- First reduction after the motor of a radio-control servo; it spins at up to 1,930 rpm.
- Heights in mm from the fixed thrust pad under it, which is 6.4 across.
- Runs on a hardened 3 mm pin that stands in the pad.
- Motor pinion 13 away, at −0.2 to 2.8: 9 teeth, module 0.4, 20°, shifted +0.5; 7 N at stall.
- On the motor's axis above, it drives a plastic wheel at 2.7 to 6.3: 41 teeth, module 0.5, 20°, shifted −0.35, 21.1 over the tips; 23 N at stall.
- Another gear turns on the same pin from 6.7 up.
- The driven wheel is lowered into mesh from above.
- Humidity and temperature vary up to 60 °C; greased once.
- Annual need: 50,000.

Two gears share one short hub: a 56-tooth wheel and an 11-tooth pinion, both set by the 13 mm centre distance. The wheel must pass under the driven one at 2.7 mm. It is 2 mm thick and ends at 2.2 mm. The pinion goes on to 6.6 mm.

Loads are light. The pinion sees 23 / (3.6 × 0.5) = 13 MPa, about 35 MPa at the root, so plastic will do. PBT-GF30 takes up far less water than nylon, which keeps the running fit on the pin and the fine first mesh steady.

The part is injection moulded and its bore is reamed to 3.03 mm. Only a 5.2 mm hub, 0.2 mm proud of the wheel, touches the thrust pad, which keeps the rubbing radius small. Shallow dishes thin the wheel's web to 1.4 mm. The pinion's upper tooth ends are chamfered so that the driven wheel slides into mesh.

The model, in CadQuery:

```python
"""First gear."""

import math
import cadquery as cq


class Stage:
    def __init__(self, module, pinion, wheel, angle, pinion_addendum, wheel_addendum, shift, pinion_thin, wheel_thin):
        self.module, self.pinion, self.wheel, self.angle = module, pinion, wheel, angle
        self.pinion_addendum, self.wheel_addendum = pinion_addendum, wheel_addendum
        self.shift, self.pinion_thin, self.wheel_thin = shift, pinion_thin, wheel_thin


LEAD_IN = 0.3
STAGE_1 = Stage(0.4, 9, 56, 20, 0.9, 1, 0.5, 0.05, 0.15)  # 7 N: brass 24 MPa, plastic 34
STAGE_2 = Stage(0.5, 11, 41, 20, 0.95, 0.95, 0.35, 0.15, 0.05)  # 23 N: plastic 35 MPa, plastic 46
DEDENDUM = 1.25
RUN_PLAY = 0.03
MIDDLE_PIN_D = 3
GEAR_1_H = 6.6
GEAR_1_FACE = 2
HUB_STEP, HUB_D, GEAR_1_DISH, GEAR_1_HUB_D, GEAR_1_RIM_D = 0.2, 5.2, 0.3, 7.6, 18
MIDDLE_BORE = MIDDLE_PIN_D + RUN_PLAY


def above(z):
    """A workplane that looks up."""
    return cq.Workplane("XY", origin=(0, 0, z))


def polar(r, angle):
    return r * math.cos(angle), r * math.sin(angle)


def tip_radius(stage, teeth, shift):
    addendum = stage.pinion_addendum if teeth == stage.pinion else stage.wheel_addendum
    return stage.module * (teeth / 2 + addendum + shift)


def gear_outline(plane, stage, teeth, shift, thin):
    """Involute teeth whose fully rounded roots run tangent into the flanks; the first tooth lies on +x."""
    alpha, step = math.radians(stage.angle), 2 * math.pi / teeth
    base, tip = stage.module * teeth / 2 * math.cos(alpha), tip_radius(stage, teeth, shift)
    root = stage.module * (teeth / 2 + shift - DEDENDUM)
    involute = lambda a: math.tan(a) - a
    half = lambda r: (math.pi / 2 + 2 * shift * math.tan(alpha) - thin) / teeth + involute(alpha) - involute(math.acos(base / r))
    root_r = 0
    for _ in range(20):  # the largest circle that lies in the gap, on the root circle
        centre = max(base, root + root_r)
        root_r = base * (step / 2 - half(centre))
    foot = math.hypot(base, max(0, math.sqrt(centre ** 2 - base ** 2) - root_r))
    radii = [foot + (tip - foot) * f for f in (0, 0.15, 0.4, 0.7, 1)]
    outline = plane
    for k in range(teeth):
        a = k * step
        outline = (
            outline.spline([polar(r, a - half(r)) for r in radii])
            .threePointArc(polar(tip, a), polar(tip, a + half(tip)))
            .spline([polar(r, a + half(r)) for r in reversed(radii)])
            .threePointArc(polar(root, a + step / 2), polar(foot, a + step - half(foot)))
        )
    return outline.close()


def pinion_outline(plane, stage):
    return gear_outline(plane, stage, stage.pinion, stage.shift, stage.pinion_thin)


def moulded_pinion(z, stage, length):
    """Pinion teeth whose free ends are chamfered to slide into mesh."""
    return (
        above(z)
        .circle(tip_radius(stage, stage.pinion, stage.shift) + LEAD_IN / 2)
        .extrude(length)
        .faces(">Z")
        .edges()
        .chamfer(1.5 * LEAD_IN)
        .intersect(pinion_outline(above(z), stage).extrude(length))
    )


def wheel_outline(plane, stage):
    return gear_outline(plane, stage, stage.wheel, -stage.shift, stage.wheel_thin)


wheel_top = HUB_STEP + GEAR_1_FACE
web_bottom, web_top = HUB_STEP + GEAR_1_DISH, wheel_top - GEAR_1_DISH

dish = above(HUB_STEP).circle(GEAR_1_RIM_D / 2).extrude(GEAR_1_DISH, taper=30)
hub = (
    cq.Workplane("XZ")
    .polyline([
        (0, 0),
        (HUB_D / 2 - web_bottom * math.tan(math.radians(1)), 0),
        (HUB_D / 2, web_bottom),
        (HUB_D / 2, web_top),
        (GEAR_1_HUB_D / 2, web_top),
        (GEAR_1_HUB_D / 2 - GEAR_1_DISH * math.tan(math.radians(30)), wheel_top),
        (0, wheel_top),
    ])
    .close()
    .revolve(360, (0, 0, 0), (0, 1, 0))
)

result = (
    wheel_outline(above(HUB_STEP), STAGE_1)
    .extrude(GEAR_1_FACE)
    .cut(dish)
    .cut(dish.mirror("XY", (0, 0, HUB_STEP + GEAR_1_FACE / 2)))
    .union(hub)
    .union(moulded_pinion(wheel_top, STAGE_2, GEAR_1_H - wheel_top))
    .cut(above(0).circle(MIDDLE_BORE / 2).extrude(GEAR_1_H))
    .cut(above(0).circle(MIDDLE_BORE / 2 + LEAD_IN).extrude(2 * LEAD_IN, taper=45))
)
```
